- An upright between two battery packs in a drone's cage. It ties the cage's floor to the body above, and carries the latch that keeps both packs in.
- Datum: middle of its foot on the cage's floor; z up, rear face toward the latch.
- The body's underside is at z 92.7. An M4 screw comes from below and another from above; a hard landing pulls with 400 N.
- The packs leave a gap of 24.8 mm.
- The latch turns by 90° on an M4 shoulder screw at x 6.5, z 39.7.
- Its 4 mm index pin must lock it in both end positions: 13 mm above the pivot, and 13 mm beside it toward -x.
- A 3 mm pin at x 0, z 35.1 ends the turn.
- A plastic guide rail butts on the front face, held by M3 countersunk screws at x ±7, z 62.7. Nothing may stand out behind it there.
- 300 a year, outdoors.

Everything here is a hole in a straight upright, so flat 6061-T6 bar, sawn to 92.7 mm and drilled, does the job. It is anodised.

The bar is 24 × 8 mm. The width leaves 0.4 mm to each pack and gives the latch's holes room: each index hole keeps 3.4 mm of metal to the edge. Both ends are tapped M4, 10 mm deep. The landing's 400 N on an M4 screw's 8.8 mm² is about 45 MPa.

The latch's holes go right through. The pivot is tapped M4. The two index holes are 4.2 mm, so the 4 mm pin drops in without a search. The stop pin's hole is reamed to 2.98 mm and holds it by a press fit. The guide's screws are sunk in the rear face, flush, so the latch sweeps over them.

The model, in build123d:

```python
"""Latch post."""

import math
from build123d import *

CLEAR = {3: 3.4, 4: 4.5}
TAP_DRILL = {2.5: 2.05, 3: 2.5, 4: 3.3, 5: 4.2}
FLOOR_Z = 550
CAGE_T = 2.28
CAGE_Z = 455
POST = (24, 8)
GUIDE_SCREW_X = 7
LATCH_X = 6.5
LATCH_Z = 497
INDEX_R = 13
INDEX_HOLE = 4.2
LATCH_STOP = (8, 145)
LATCH_STOP_HOLE = 2.98
PACK_SEAM = 520


def tan(degrees):
    return math.tan(math.radians(degrees))


def polar(radius, degrees):
    return radius * math.cos(math.radians(degrees)), radius * math.sin(math.radians(degrees))


def rod(diameter, start, end):
    way = Vector(end) - Vector(start)
    return Solid.make_cylinder(diameter / 2, way.length, Plane(start, z_dir=way))


def turned(section):
    """A round piece from its half section, as (radius, z) corners."""
    with BuildPart() as piece:
        with BuildSketch(Plane.XZ):
            Polygon(*section, align=None)
        revolve(axis=Axis.Z)
    return piece.part


def tapped_hole(d, thread, drill):
    """A blind one, from z = 0 downward."""
    r = TAP_DRILL[d] / 2
    return turned([(0, 0), (d / 2, 0), (d / 2, -thread), (r, -thread), (r, -drill), (0, -drill - r / tan(59))])


OVER = Rot(180, 0, 0)
POST_FOOT = CAGE_Z + CAGE_T
POST_LENGTH, POST_THREAD, POST_DRILL = FLOOR_Z - POST_FOOT, 10, 13
GUIDE_SCREWS, GUIDE_SINK = [(x, PACK_SEAM) for x in (-GUIDE_SCREW_X, GUIDE_SCREW_X)], 6.72  # ISO 10642 M3
INDEX_HOLES = [(LATCH_X, LATCH_Z + INDEX_R), (LATCH_X - INDEX_R, LATCH_Z)]
LATCH_STOP_AT = (LATCH_X + polar(*LATCH_STOP)[0], LATCH_Z - polar(*LATCH_STOP)[1])
face = 1
holes = [(LATCH_X, LATCH_Z, 4), *[(*spot, INDEX_HOLE) for spot in INDEX_HOLES], (*LATCH_STOP_AT, LATCH_STOP_HOLE)]

sink = (GUIDE_SINK - CLEAR[3]) / 2
with BuildPart() as bar:
    Box(*POST, POST_LENGTH, align=(Align.CENTER, Align.CENTER, Align.MIN))
    add([end * tapped_hole(4, POST_THREAD, POST_DRILL) for end in (Pos(0, 0, POST_LENGTH), OVER)], mode=Mode.SUBTRACT)
    for x, z in GUIDE_SCREWS:
        with Locations(Pos(x, face * POST[1] / 2, z - POST_FOOT) * Rot(-90 * face, 0, 0)):
            add(turned([(0, 0), (GUIDE_SINK / 2, 0), (CLEAR[3] / 2, -sink), (CLEAR[3] / 2, -POST[1]), (0, -POST[1])]), mode=Mode.SUBTRACT)
    add([rod(d, (x, -POST[1], z - POST_FOOT), (x, POST[1], z - POST_FOOT)) for x, z, d in holes], mode=Mode.SUBTRACT)

result = bar.part
```
